Datum: shaft axis; x right, y up, z forward from the drive plate's back, mm, at off.
- Turns 90° either way. Closes the switch on that side, reopens it on return and blocks any lever that must stay off.
- Shaft 8; 3 mm cross pin at z 46; bearing flange at z 50.
- Lever pins, 5 thick, end at x ±19.5. They swing on radius 14 about z 45, from y 13.2, z 40.2 (off) to y -7, z 32.9 (on).
- Clutch from behind: 27 cup to z 38.5, with four 4.2 dogs on radius 10.8 reaching z 40.5.
- Detent ball 4.5 at radius 16 below the shaft, reaching z 40.5.
- End stops: x ±18, top y -1.9, from z 42.1 forward.
- Interlock bolts beside x 0 at y 16: tips at z 41.5 must stop the cam 20° before off; at z 45.5 they let it pass.
- 4.5 N m by hand; 20,000 a year.

Rim, finger, recess and dog holes all lie along one axis, so the cam is pressed and sintered, then hardened. The bore is ground and the cross hole drilled.

The rim's radius of 23 overlaps a lever pin's path by 3.5. Across the top it is cut down to 18.8, which lets a pin pass with 0.7 to spare. A finger in the middle of this gap, reaching to radius 25, pushes the lever on. The gap's rounded shoulders, 62° either side, push it off again.

The finger is 8.6 wide but spreads to 17.8 at the front face. A pin at off lies near that face, so the finger meets it sooner.

One lug, 2.8 high at radius 18.5, serves both the end stops and the interlock bolts. Against a bolt 16 from the axis, 4.5 N m puts 281 N on it, about 49 MPa at its root.

A 31.6 recess admits the clutch cup. Holes of 5.2 receive the dogs, and three dimples the detent ball.

The part in CadQuery (millimetres):

```python
"""Selector cam. Its rim bars a lever that is off; its finger closes one switch, and a shoulder opens it again."""

import math
import cadquery as cq

GRINDING_STOCK = 0.1
DOG_HOLE_D = 5.2
DOG_R = 10.8
SHAFT_D = 8
SELECTOR_Z, SELECTOR_T, SELECTOR_WEB, SELECTOR_R, SELECTOR_FLOOR_R = 29.5, 12, 3, 23, 18.8
SELECTOR_FACE = SELECTOR_Z + SELECTOR_T
SELECTOR_HUB_D, SELECTOR_RECESS_D, SELECTOR_ROOT_R = 14, 31.6, 0.6
CROSS_PIN_Z = 46
CROSS_PIN_D = 3
SHOULDER_ANGLE, SHOULDER_R = 28, 2
FINGER_R, FINGER_W, FINGER_HEAD_W, FINGER_RAMP = 25, 8.6, 17.8, 8
DETENT_R, DETENT_DEPTH, DETENT_MOUTH_D, DETENT_FLOOR_D = 16, 1, 4.3, 1
STOP_LUG_R, STOP_LUG_W, STOP_LUG_L, STOP_LUG_H = 18.5, 4, 6, 2.8
BEARER_Z = 52
THROW = 90
BUSH_FLANGE_T = 2


def polar(radius, angle):
    return radius * math.cos(math.radians(angle)), radius * math.sin(math.radians(angle))


DOGS = [polar(DOG_R, 45 + 90 * k) for k in range(4)]


def shoulder(angle):
    """A point of the right shoulder's round nose."""
    x, y = polar(SELECTOR_R - SHOULDER_R, SHOULDER_ANGLE)
    dx, dy = polar(SHOULDER_R, angle)
    return x + dx, y + dy


def opposite(point):
    return -point[0], point[1]


finished = True

# Rim, shoulders and floor
tip = shoulder(SHOULDER_ANGLE)
nose = shoulder(SHOULDER_ANGLE + 45)
side = shoulder(SHOULDER_ANGLE + 90)
foot = polar(SELECTOR_FLOOR_R, SHOULDER_ANGLE + math.degrees(math.asin(SHOULDER_R / SELECTOR_FLOOR_R)))
cam = (
    cq.Workplane("XY", origin=(0, 0, SELECTOR_Z))
    .moveTo(*foot)
    .lineTo(*side)
    .threePointArc(nose, tip)
    .threePointArc((0, -SELECTOR_R), opposite(tip))
    .threePointArc(opposite(nose), opposite(side))
    .lineTo(*opposite(foot))
    .threePointArc((0, SELECTOR_FLOOR_R), foot)
    .close()
    .extrude(SELECTOR_T)
)

# Finger
flank = [(FINGER_W / 2, SELECTOR_Z), (FINGER_W / 2, SELECTOR_FACE - FINGER_RAMP), (FINGER_HEAD_W / 2, SELECTOR_FACE)]
finger = (
    cq.Workplane("XZ")
    .polyline([*flank, *[(-x, z) for x, z in reversed(flank)]])
    .close()
    .extrude(-FINGER_R)
)
cam = cam.union(finger)


def rises_from_floor(edge):
    middle = edge.positionAt(0.5)
    return (
        SELECTOR_Z + 1 < middle.z < SELECTOR_FACE - 1
        and abs(math.hypot(middle.x, middle.y) - SELECTOR_FLOOR_R) < 0.01
    )


cam = cam.edges().filter(rises_from_floor).fillet(SELECTOR_ROOT_R)

# Recess
recess = (
    cq.Workplane("XY", origin=(0, 0, SELECTOR_Z))
    .circle(SELECTOR_RECESS_D / 2)
    .extrude(SELECTOR_T - SELECTOR_WEB)
    .faces(">Z")
    .edges()
    .fillet(SELECTOR_ROOT_R)
)
cam = cam.cut(recess)

# Hub and stop lug, with their roots
hub = (
    cq.Workplane("XY", origin=(0, 0, SELECTOR_FACE))
    .circle(SELECTOR_HUB_D / 2)
    .extrude(BEARER_Z - BUSH_FLANGE_T - 0.2 - SELECTOR_FACE)
)
stop_lug = (
    cq.Workplane("XY", origin=(0, STOP_LUG_R, SELECTOR_FACE))
    .placeSketch(cq.Sketch().rect(STOP_LUG_W, STOP_LUG_L).vertices().fillet(1))
    .extrude(STOP_LUG_H, taper=6)
)
reach = SELECTOR_HUB_D / 2 + 1
roots = cq.selectors.BoxSelector(
    (-reach, -reach, SELECTOR_FACE - 0.1),
    (reach, STOP_LUG_R + STOP_LUG_L / 2 + 0.5, SELECTOR_FACE + 0.1),
    boundingbox=True,
)
cam = cam.union(hub).union(stop_lug).edges(roots).fillet(SELECTOR_ROOT_R)

# Shaft and dog holes
shaft = (
    cq.Workplane("XY", origin=(0, 0, SELECTOR_Z))
    .circle((SHAFT_D if finished else SHAFT_D - 2 * GRINDING_STOCK) / 2)
    .extrude(BEARER_Z - SELECTOR_Z)
)
dogs = (
    cq.Workplane("XY", origin=(0, 0, SELECTOR_Z))
    .pushPoints(DOGS)
    .circle(DOG_HOLE_D / 2)
    .extrude(SELECTOR_T)
)
cam = cam.cut(shaft).cut(dogs)

# Detents
detent_h = DETENT_DEPTH + 0.15
for way in (-1, 0, 1):
    x, y = polar(DETENT_R, 270 + way * THROW)
    detent = cq.Solid.makeCone(
        DETENT_FLOOR_D / 2, DETENT_MOUTH_D / 2, detent_h, cq.Vector(x, y, SELECTOR_FACE - detent_h)
    )
    cam = cam.cut(cq.Workplane(obj=detent))

if finished:
    cross_pin = (
        cq.Workplane("YZ", origin=(0, 0, CROSS_PIN_Z))
        .circle(CROSS_PIN_D / 2)
        .extrude(SELECTOR_HUB_D, both=True)
    )
    cam = cam.cut(cross_pin)

result = cam
```
